A pump bearing has an inner ring in two equal halves, clamped face to face on the shaft. Design the half. Heights count from the joint face.

- Shaft 50 mm k5, seat fillet 2 mm. A 61 mm diameter shoulder or a locknut presses on the far face, at 22.2 mm, with up to 25 kN.
- Twelve balls of 17.463 mm run on an 83 mm circle at height 11.2 mm. They bear on this ring toward the far face, 38 degrees from the radial plane.
- The half slides into the finished ball set, joint face first.
- The clamped bearing has 0.04 mm of axial play, half of it given by the two halves together.
- A cage lip of 76 mm bore, at heights 20.2 to 21.0 mm, must stay clear.
- Standstill load is 42.5 kN radially. Running load on the bearing is 4 kN radial and 4 kN thrust at 2,900 r/min, for 16,000 hours, in oil.

Yearly need: 100,000.

Thrust arrives from the far-face side, so only that side gets a tall shoulder. At 75 mm diameter it carries the groove 61.9 degrees up from the radial plane, leaving room for the pressure patch, and clears the cage lip by 0.5 mm.

The other side must pass the balls, whose set has a bore of 65.54 mm. Its land is 65.39 mm, level with the groove's floor, so it enters with 0.07 mm a side. A 0.5 mm chamfer leads it in. Groove radius is 9.08 mm, 0.52 of the ball, and 7.7 mm of wall remains beneath. The bore corner of 2.4 mm clears the shaft fillet.

I choose 100Cr6 at about 60 HRC. The blank is forged, since bar would lose 63% as chips, then turned from both ends, hardened, ground and honed. The raceway is gauged from the joint face because that distance sets the play.

The part in CadQuery (millimetres):

```python
"""Inner ring. One half, standing on its joint face."""

import cadquery as cq
from math import cos, radians, sin, sqrt

BORE = 50
WIDTH = 44.4
CORNER = 2.4  # clears seat fillets of R2
BALL = 17.463  # 11/16 inch, ISO 3290
PITCH = 83
ROW = 11.2  # from the middle to each row
CONTACT = 38  # degrees; pressure points 87 apart, static rating 85 kN to ISO 76
GROOVE = 0.52 * BALL  # raceway radius
END_PLAY = 0.04  # with the inner halves clamped; set by the choice of ball gauge
SHOULDER = 75  # carries the whole contact patch at the static radial rating, and up to 39 kN of thrust
SHOULDER_CHAMFER = 1.2
JOINT_CHAMFER = 0.5
HALF = WIDTH / 2
SHIFT_R = (GROOVE - BALL / 2) * cos(radians(CONTACT))
SHIFT_Z = (GROOVE - BALL / 2) * sin(radians(CONTACT)) - END_PLAY / 4
INNER_GROOVE = (PITCH / 2 + SHIFT_R, ROW - SHIFT_Z)
INNER_LAND = 2 * (INNER_GROOVE[0] - GROOVE)  # level with the groove's floor, so that it passes the balls
GROOVE_EDGE = INNER_GROOVE[1] + sqrt(GROOVE**2 - (INNER_GROOVE[0] - SHOULDER / 2) ** 2)  # where the groove meets the shoulder

result = (
    cq.Workplane("XZ")
    .moveTo(BORE / 2 + JOINT_CHAMFER, 0)
    .lineTo(INNER_LAND / 2 - JOINT_CHAMFER, 0)
    .lineTo(INNER_LAND / 2, JOINT_CHAMFER)
    .lineTo(INNER_LAND / 2, INNER_GROOVE[1])
    .tangentArcPoint((SHOULDER / 2, GROOVE_EDGE), relative=False)
    .lineTo(SHOULDER / 2, HALF - SHOULDER_CHAMFER)
    .lineTo(SHOULDER / 2 - SHOULDER_CHAMFER, HALF)
    .lineTo(BORE / 2 + CORNER, HALF)
    .tangentArcPoint((BORE / 2, HALF - CORNER), relative=False)
    .lineTo(BORE / 2, JOINT_CHAMFER)
    .close()
    .revolve(360, (0, 0), (0, 1))
)
```
